A UAV's left wing has rows of openings in its upper skin, 21 mm wide and up to about 180 mm long. They need an airtight cover that the crew can see through.
- Datum: x outboard from the wing's root, y aft from the leading edge.
- The skin runs from x = -2 to a tip face that starts at x = 885 on the leading edge and slants 9° inboard toward the rear, and back to 1.5 mm ahead of a hinge line at y = 514 that sweeps 21° forward.
- The leading edge has a 5 mm nose radius, then slopes of 30° above and below.
- A servo cut-out, x 37.7 to 118.3 and y 206.7 to 265.3, stays open.
- Suction up to 1.9 kPa at 200 km/h; sun and dry air.
- Weight matters more than wear.
- 25 a year.

Clear PET film 0.03 mm thick weighs about 40 g/m² and can be ironed on over the plywood. Laid flat across a 21 mm opening, it bulges about 0.5 mm before its stretch balances the suction. That is a radius of 110 mm, so 1.9 kPa gives 0.0019 x 110 / 0.03 = 7 MPa, which is little for this film.

An edge that faces the wind would peel. The film therefore covers the whole upper side, wraps round the nose and ends on the short slope underneath.

Round the servo its edge stands back 0.5 mm from the skin's cut-out, so lifting the tray does not catch it. It stops 0.5 mm short of the tip face. It is cut flat in one piece, since a joint over an opening would have nothing to stick to.

CAD program (CadQuery, mm):

```python
"""Left upper film. Clear: the grey lower skin shows through the windows. Its front edge lies under the nose, out of the wind."""

import math
import cadquery as cq

SPAN, CHORD_Z = 2500, 90
PLY = 2
CUT_PLAY = 0.3
BOOM_X = 349
BOOM_D = 18
CHEEK = 0.5
SOCKET_HALF = BOOM_D / 2 + CHEEK
WING_X = BOOM_X + SOCKET_HALF + PLY
NOSE_R, RAMP = 5, 5
WINGLET_T = 3
TOE = 9
TIP_X = SPAN / 2 - WINGLET_T - 1.5 - WING_X
SWEEP = 21
HINGE_Y = 514
HINGE_GAP = 3
SPAR_H = 10
SPAR_FRONT = HINGE_GAP / 2
ARC_SLOPES, TIP_SCALE = (90, 30, 15, 0), 0.28
WING_ARCS = {1: ((94, 520), 7), -1: ((65, 370), 5)}  # brow and crest radius at the root, and the slope of the straight run
ADHESIVE, FILM, FILM_INSET = 0.05, 0.03, 0.5
WING_BENDS = {1: [(22, 15), (100, 12.5), (70, 8.5), (80, 2), (130, -3.5), (400, -7)], -1: [(15, 15), (90, 7.5), (90, 0), (800, -2.5), (800, -5)]}
WING_SERVO = dict(length=40, thick=20, holes=[(y, z) for y in (-24, 24) for z in (-5, 5)], tray=(63, 17))
WING_SERVO_AT = (101, 246)


def sin(degrees):
    return math.sin(math.radians(degrees))


def cos(degrees):
    return math.cos(math.radians(degrees))


def tan(degrees):
    return math.tan(math.radians(degrees))


def foil_edges(x, radii, run_slope, chord, end_high, side, out=0.0):
    """One side of a section at x, from the leading edge aft, standing off by out."""
    arcs, ramp_y, ramp_z = list(zip(radii, ARC_SLOPES, ARC_SLOPES[1:])), RAMP * cos(ARC_SLOPES[1]), RAMP * sin(ARC_SLOPES[1])
    left = chord - ramp_y - sum(r * (sin(a) - sin(b)) for r, a, b in arcs)
    crest = ramp_z + sum(r * (cos(b) - cos(a)) for r, a, b in arcs)
    back = (left * sin(run_slope) - (crest - end_high) * cos(run_slope)) / (1 - cos(run_slope))
    run = left - back * sin(run_slope)
    y, z, edges = 0, 0, []
    for r, a, b in [*arcs, (back, 0, -run_slope)]:
        cy, cz = y + r * sin(a), z - r * cos(a)
        points = [cq.Vector(x, cy - (r + out) * sin(s), side * (cz + (r + out) * cos(s))) for s in (a, (a + b) / 2, b)]
        edges.append(cq.Edge.makeThreePointArc(*points))
        y, z = cy - r * sin(b) + ramp_y * (len(edges) == 1), cz + r * cos(b) + ramp_z * (len(edges) == 1)
    nose, brow, *rest = edges
    ramp = cq.Edge.makeLine(nose.endPoint(), brow.startPoint())
    run_start = edges[-1].endPoint()
    return [nose, ramp, brow, *rest, cq.Edge.makeLine(run_start, run_start + cq.Vector(0, run, -side * run * tan(run_slope)))]


def creased(edges, bends, side, out):
    """The way of a skin over one side of a section: its flats touch the arcs."""
    nose, ramp, *arcs, run = edges
    laid, spot, slope = [nose], ramp.startPoint(), ARC_SLOPES[1]
    for radius, onward in bends:
        arc = next(arc for arc in arcs if side * arc.tangentAt(1).z < sin(onward + 0.01))
        way = cq.Vector(0, cos(slope), side * sin(slope))
        next_way = cq.Vector(0, cos(onward), side * sin(onward))
        normal = cq.Vector(0, -sin(onward), side * cos(onward))
        corner = spot + way * (((arc.arcCenter() - spot).dot(normal) + arc.radius()) / way.dot(normal))
        setback = (radius + out) * tan((slope - onward) / 2)
        bend_start, bend_end = corner - way * setback, corner + next_way * setback
        laid += [cq.Edge.makeLine(spot, bend_start), cq.Edge.makeTangentArc(bend_start, way, bend_end)]
        spot, slope = bend_end, onward
    return [*laid, cq.Edge.makeLine(spot, run.endPoint())]


def wing_chord(x):
    """From the leading edge to the back of the rear spar, x outboard of the wing's root."""
    return HINGE_Y - x * tan(SWEEP) - SPAR_FRONT / cos(SWEEP)


def wing_edges(x, side, out=0.0):
    radii, run_slope = WING_ARCS[side]
    return foil_edges(x, [NOSE_R, *[r * (1 + (TIP_SCALE - 1) * x / TIP_X) for r in radii]], run_slope, wing_chord(x), SPAR_H / 2, side, out)


def wing_skin_edges(x, side, out):
    return creased(wing_edges(x, side, out), WING_BENDS[side], side, out)


def sheet_section(x, reach, out, thickness):
    """A sheet that stands off by out; reach gives the sides that it covers, each with its stretch of edges."""
    inner, outer = ([wing_skin_edges(x, side, by)[stretch] for side, stretch in reach.items()] for by in (out, out + thickness))
    ends = [cq.Edge.makeLine(a[-1].endPoint(), b[-1].endPoint()) for a, b in zip(inner, outer)]
    return cq.Wire.assembleEdges([*[edge for edges in inner + outer for edge in edges], *ends])


def tip_plane():
    """The winglet's inner face, which toes out."""
    return cq.Plane(origin=(TIP_X, 0, 0), xDir=(-sin(TOE), cos(TOE), 0), normal=(cos(TOE), sin(TOE), 0))


def wing_servo_opening(play=CUT_PLAY):
    """In the servo's own frame: its shaft points along +X from the origin."""
    middle, half = (WING_SERVO["thick"] - WING_SERVO["length"]) / 2, WING_SERVO["holes"][-1][0] + 5 + play
    back, front = WING_SERVO["tray"]
    return (
        cq.Workplane("XY", origin=(*WING_SERVO_AT, 0))
        .center((front - back) / 2, middle)
        .rect(back + front + 2 * play, 2 * half)
        .extrude(CHORD_Z)
        .edges("|Z")
        .fillet(2.5 + play)
    )


WHOLE, NOSE_AND_RAMP = slice(None), slice(2)

sections = [sheet_section(x, {1: WHOLE, -1: NOSE_AND_RAMP}, ADHESIVE, FILM) for x in (-PLY, TIP_X + 5)]
beyond_tip = cq.Workplane(tip_plane()).workplane(offset=-FILM_INSET).rect(2000, 200).extrude(100)

result = (
    cq.Workplane(obj=cq.Solid.makeLoft(sections, True))
    .cut(beyond_tip)
    .cut(wing_servo_opening(CUT_PLAY + FILM_INSET))
)
```
